A drone's satellite and compass receiver stands on a thin mast, and this part joins the two. The receiver is a 49 g disc, 64 mm across, with two M3 threads 5 mm deep in its flat underside, 22 mm apart about its centre. The mast is a 4 mm rod. Its top 10 mm has a flat 1 mm from the rod's axis, facing along the line of the two threads, and this flat must set the compass heading. Flight and landing put about 1.5 N on the receiver, with rotor vibration at 40 to 65 Hz, outdoors in sun and ash. Sixty are needed a year.

The seat has to be light, non-magnetic and keyed to the rod. Printed PA12 does this without a mould, and the D-shaped socket costs nothing extra.

The socket is 4.4 mm across and 10 mm deep, with its flat 1.1 mm from the axis. That leaves room for glue, but it also lets the seat turn on the rod: about 3° either way with the rod centred, and 10° with it pushed back from the flat. So the rod's flat must be held against the socket's while the glue sets; only then is the heading fixed. The stem around it is 10 mm across at the foot, so the wall is 2.8 mm. Above the stem the part flares to a 34 mm disc, which carries the receiver well outside its screws.

The screws go in from below, through 6.2 mm counterbores that pass beside the stem. They leave 2.5 mm of plastic under the receiver, so an M3 × 6 screw enters the thread by 3.5 mm and cannot reach its bottom. The whole seat is 14 mm high, with 4 mm left solid above the rod.

The part in CadQuery (millimetres):

```python
"""Puck seat."""

import cadquery as cq

M3_CLEAR = 3.4
PRINT_PLAY = 0.4                     # on the diameter of a printed hole
MAST_D = 4                           # with the puck it swings at 28 Hz, well under the rotors' 40 to 65 Hz
MAST_FLAT_X = 1
PUCK_HOLES = [(-11, 0), (11, 0)]
PUCK_SEAT_T = 2.5
PUCK_SEAT_D = 34
PUCK_SEAT_H = 14
PUCK_SUNK = 10


def turned(points):
    """Round piece from its half section (radius, z)."""
    return cq.Workplane("XZ").polyline(points).close().revolve(360, (0, 0, 0), (0, 1, 0))


seat = turned([(0, 0), (5, 0), (6, 6), (PUCK_SEAT_D / 2, PUCK_SEAT_H - 2), (PUCK_SEAT_D / 2, PUCK_SEAT_H), (0, PUCK_SEAT_H)])

mast = (
    cq.Workplane("XY")
    .circle((MAST_D + PRINT_PLAY) / 2)
    .extrude(PUCK_SUNK)
    .cut(
        cq.Workplane("XY")
        .center(MAST_FLAT_X + 0.1 + MAST_D / 2, 0)
        .rect(MAST_D, 2 * MAST_D)
        .extrude(PUCK_SUNK)
    )
)

result = (
    seat.cut(mast)
    .faces("<Z")
    .workplane(origin=(0, 0, 0))
    .pushPoints(PUCK_HOLES)
    .cboreHole(M3_CLEAR, 2 * 3.1, PUCK_SEAT_H - PUCK_SEAT_T)
)
```
